In the foot of a sauce pump's barrel, a 10 mm inlet ball must be free to rise 4 mm and no more, yet everything above it has to lift out with the return spring for washing. Measured from the ledge on which this part stands, the bore is 21.3 mm and widens upwards by 0.5° a side, the ledge's opening is 14 mm, and the resting ball's centre is 0.4 mm below; the spring, 18.5 mm outside in 1.4 mm wire, stands on the part with 15 to 36 N, and at full stroke the plunger's spring seat comes down to 58 mm, or 56 mm when locked for shipping. The part must not be able to turn over in the bore, and sauce at up to 70 °C flows through it; 50,000 a year.

A short ring could tip over in the bore, so this cage is 50 mm long, more than twice the bore's width. It still ends 6 mm below the locked plunger's seat.

It is polypropylene, moulded with a straight pull. The foot is a ring 20.8 mm across with a 14 mm opening, and its 1.2 mm flange carries the spring. Above the flange a 16 mm hub is pressed into the end coil, which is 15.7 mm inside, so cage and spring come out as one.

Three fins rise inside the coils and keep the spring off the barrel's wall. Draft thins them from 2 mm at the foot to 1.1 mm at the top, and widens their play in the coils from 0.25 to 0.7 mm. Low down they are cut back to guide the ball with 0.3 mm of play. At 8.6 mm they meet on the axis and stop it after 4 mm of lift. Sauce passes between them.

The part in CadQuery (millimetres):

```python
"""Ball cage. Stays pressed in the spring's end coil, and is too long to turn over in the bore. Its fins guide and stop
the inlet ball, and keep the spring off the wall"""

import cadquery as cq
from math import cos, radians, tan


def slope(length, angle):
    return length * tan(radians(angle))


CORE_DRAFT = 0.6
LEAST_DRAFT = 0.5
ENTRY = 1  # length of a lead-in
FLANGE_Z = 172
LID_H = 15.4
LIP_GAP = 0.6
LID_T = 0.7
BARREL_DEPTH = 160
BALL_D = 10
BALL_LIFT = 4
SEAT_D = 7
SEAT_ANGLE = 82
GUIDES = 3
INLET_PLAY = 0.3
CAGE_D, CAGE_BORE, CAGE_WALL, CAGE_H, CAGE_GRIP, FIN_W, FIN_PLAY, FIN_LEAD = 20.8, 14, 1.2, 50, 0.3, 2, 0.25, 3
SPRING_D = 18.5
SPRING_WIRE = 1.4
LID_Z = FLANGE_Z + LIP_GAP + LID_H
BARREL_Z = LID_Z - LID_T
CAGE_Z = BARREL_Z - BARREL_DEPTH
SEAT_RISE = 90 - SEAT_ANGLE / 2
BALL_RISE = BALL_D / 2 / cos(radians(SEAT_RISE)) - slope(SEAT_D / 2, SEAT_RISE)
INLET_SEAT_Z = CAGE_Z - slope((CAGE_BORE - SEAT_D) / 2, SEAT_RISE)
INLET_BALL_Z = INLET_SEAT_Z + BALL_RISE


def turned(*points):
    """The solid that an outline of (radius, height) sweeps about Z."""
    return cq.Workplane("XZ").polyline(points).close().revolve(360, (0, 0, 0), (0, 1, 0))


def ball_room():
    """What the cage's fins leave free for the inlet ball and its lift."""
    roof, radius = INLET_BALL_Z - CAGE_Z + BALL_D / 2 + BALL_LIFT, BALL_D / 2 + INLET_PLAY
    return turned((0, 0), (radius + slope(roof, CORE_DRAFT), 0), (radius, roof), (0, roof))


coil = SPRING_D / 2 - SPRING_WIRE
grip, reach, hub = coil + CAGE_GRIP / 2, coil - FIN_PLAY, CAGE_WALL + SPRING_WIRE
blade = (
    cq.Workplane("XY")
    .moveTo(-FIN_W / 4, 0)
    .rect(reach + FIN_W / 4, FIN_W, centered=(False, True))
    .extrude(CAGE_H, taper=LEAST_DRAFT)
    .faces(">Z")
    .edges(">X")
    .chamfer(FIN_LEAD)
)
cage = turned((CAGE_BORE / 2, 0), (CAGE_D / 2, 0), (CAGE_D / 2, CAGE_WALL), (grip, CAGE_WALL), (grip, hub),
              (grip - FIN_PLAY, hub + ENTRY / 2), (CAGE_BORE / 2, hub + ENTRY / 2))
for i in range(GUIDES):
    cage = cage.union(blade.rotate((0, 0, 0), (0, 0, 1), i * 360 / GUIDES))
cage = cage.cut(ball_room())

result = cage
```
